The back of a stage light holds its fans, its display and every socket. Datum: x to the right seen from the front, y rearwards from mid-depth, z up from the floor.

- Base flange: face at y 110.5, M4 at x 0 and ±130, z 30. The base's underside is at z 17.
- Bulkheads: flanges at y 166.5, M4 at x ±231, z 140 and 212. Below z 113 their edges step forward to y 104. Their outer faces are at x ±242.5.
- Top cover's lip: lower edge at z 228.
- Two 92 mm fans (M4, 82.5 mm square) blowing out; no 12.5 mm ball may pass.
- Display: 60 x 46 screen, M3 at ±37 and ±24 from its centre.
- Six D-size sockets: 24 mm hole, M3 at (-9.5, 12) and (9.5, -12) seen from behind, 26 x 31 flange. Plugs should add little to the light's depth.
- Fuse holder: 12 mm thread with 11 mm flats.
- A steel lug, x 237 to 241, z 46 to 78, passes out through the lower part.
- An M4 earth point; 2,000 a year.

The bulkheads already step in below, and the panel follows them. The lower face, at y 112, takes the sockets, so the first 56 mm of each plug lies under the overhang. The upper face, at y 168, takes the fans and display; its flat part starts at z 124, below the fans' lower edge at 131.

It is 1.5 mm 5052 aluminium, laser cut, folded twice and powder coated. The light sheet suits a panel with so many holes.

Each fan blows through 18 slots cut straight into the sheet, 6.5 mm wide with 2.5 mm webs. They open about 34 cm² of the fan's 52 cm² ring, and no separate guard is needed.

Sockets stand at 40 mm pitch within each group, which leaves 14 mm between flanges. The fuse hole keeps the two flats, so the holder can't turn. A notch 6.5 x 34 mm at the right edge lets the lug out.

CAD program (FreeCAD, mm):

```python
"""Rear panel."""

from math import sqrt

import FreeCAD as App
import Part
from FreeCAD import Vector

REAR = 168
FLOOR = 17  # the base's underside, where the panel ends
HALF = 242.5  # the bulkheads' outer faces, and the ends of the panels
STEEL = 1.5
LIP = 228
BACK, SHELF, SHELF_R = 112, 110, 14  # the step under the rear overhang
ANCHOR_T = 4
ANCHOR_EYE = (130, 62)
ANCHOR_R = 16
SOCKET_D = 24
SOCKET_HOLES = [(-9.5, 12), (9.5, -12)]
SOCKET_Z, FAN_Z = 70, 177
FAN_HOLES = 82.5
FUSE_D = 12
FUSE_FLATS = 11
SCREEN = (60, 46)  # 2.8 inch QVGA
FAN_CORNERS = [(x * FAN_HOLES / 2, y * FAN_HOLES / 2) for x in (-1, 1) for y in (-1, 1)]
DISPLAY_HOLES = [(x, y) for x in (-37, 37) for y in (-24, 24)]
CLEAR = {2.5: 2.9, 3: 3.4, 4: 4.5, 5: 5.5, 6: 6.6}
BEHIND = Vector(0, 1, 0)
LEFT = Vector(-1, 0, 0)
UP = Vector(0, 0, 1)
THROUGH = REAR + 1  # length of the cutters


def around(units, holes):
    return [(ux + x, uy + y) for ux, uy in units for x, y in holes]


def on_back(x, z):
    """A place on the panel as seen from behind, where x runs to the left."""
    return (-x, z)


def line(y1, z1, y2, z2):
    return Part.LineSegment(Vector(-HALF, y1, z1), Vector(-HALF, y2, z2)).toShape()


def bend(y, z, dy, dz):
    """A quarter circle about (y, z), between (y + dy, z) and (y, z + dz)."""
    return Part.Arc(
        Vector(-HALF, y + dy, z),
        Vector(-HALF, y + dy * sqrt(0.5), z + dz * sqrt(0.5)),
        Vector(-HALF, y, z + dz),
    ).toShape()


def slot(x, y, length, width, radius):
    """A cutter with two flats and round ends."""
    end, h = length / 2, width / 2
    flat = end - radius + sqrt(radius**2 - h**2)
    a, b = Vector(x - flat, y - h), Vector(x + flat, y - h)
    c, d = Vector(x + flat, y + h), Vector(x - flat, y + h)
    outline = [
        Part.LineSegment(a, b),
        Part.Arc(b, Vector(x + end, y), c),
        Part.LineSegment(c, d),
        Part.Arc(d, Vector(x - end, y), a),
    ]
    wire = Part.Wire([edge.toShape() for edge in outline])
    return Part.Face(wire).extrude(Vector(0, 0, THROUGH))


def block(x, y, width, height):
    return Part.makeBox(width, height, THROUGH, Vector(x - width / 2, y - height / 2, 0))


def holes(places, diameter):
    return [Part.makeCylinder(diameter / 2, THROUGH, Vector(x, y, 0)) for x, y in places]


SOCKETS = [on_back(x, SOCKET_Z) for x in (-190, -150, 70, 110, 150, 190)]
FUSE = on_back(-110, SOCKET_Z)
FANS = [on_back(x, FAN_Z) for x in (-140, 140)]  # they blow outward
DISPLAY = on_back(0, FAN_Z)
STUD = on_back(-170, 94)  # earth stud
REAR_SCREWS = [on_back(x, z) for x in (-231, 231) for z in (140, 212)]
BACK_SCREWS = [on_back(x, 30) for x in (-130, 0, 130)]
SOCKET_SCREWS, DISPLAY_SCREWS = around(SOCKETS, SOCKET_HOLES), around([DISPLAY], DISPLAY_HOLES)
FAN_SCREWS = around(FANS, FAN_CORNERS)

# the folded sheet
profile = Part.Wire([
    line(BACK, FLOOR, BACK, SHELF - STEEL),
    bend(BACK + STEEL, SHELF - STEEL, -STEEL, STEEL),
    line(BACK + STEEL, SHELF, REAR - SHELF_R, SHELF),
    bend(REAR - SHELF_R, SHELF + SHELF_R, SHELF_R, -SHELF_R),
    line(REAR, SHELF + SHELF_R, REAR, LIP - 1),
    line(REAR, LIP - 1, REAR - STEEL, LIP - 1),
    line(REAR - STEEL, LIP - 1, REAR - STEEL, SHELF + SHELF_R),
    bend(REAR - SHELF_R, SHELF + SHELF_R, SHELF_R - STEEL, STEEL - SHELF_R),
    line(REAR - SHELF_R, SHELF + STEEL, BACK + STEEL, SHELF + STEEL),
    bend(BACK + STEEL, SHELF - STEEL, -2 * STEEL, 2 * STEEL),
    line(BACK - STEEL, SHELF - STEEL, BACK - STEEL, FLOOR),
    line(BACK - STEEL, FLOOR, BACK, FLOOR),
])
part = Part.Face(profile).extrude(Vector(2 * HALF, 0, 0))

# all openings are cut from behind
openings = []

for y in range(-36, 37, 9):
    length = round(sqrt(44**2 - y**2)) - 2
    slots = [(-2 - length / 2, y), (2 + length / 2, y)]
    openings += [slot(sx, sy, length, 6.5, 6.5 / 2) for sx, sy in around(FANS, slots)]

window = block(*DISPLAY, SCREEN[0] + 1, SCREEN[1] + 1)
corners = [e for e in window.Edges if abs(e.tangentAt(e.FirstParameter).z) > 0.9]
openings.append(window.makeFillet(1, corners))

openings.append(slot(*FUSE, FUSE_D + 0.3, FUSE_FLATS + 0.3, FUSE_D / 2 + 0.15))

openings += holes(SOCKETS, SOCKET_D)
# a notch for the steel lug
openings.append(
    block(*on_back(HALF, ANCHOR_EYE[1]), 2 * (STEEL + ANCHOR_T + 1), 2 * ANCHOR_R + 2)
)
openings += holes([STUD], 4)
openings += holes(SOCKET_SCREWS + DISPLAY_SCREWS, CLEAR[3])
openings += holes(REAR_SCREWS + BACK_SCREWS + FAN_SCREWS, CLEAR[4])

cutters = Part.makeCompound(openings)
cutters.Placement = App.Placement(Vector(0, 0, 0), App.Rotation(LEFT, UP, BEHIND, "ZXY"))

result = part.cut(cutters)
Part.show(result)
```
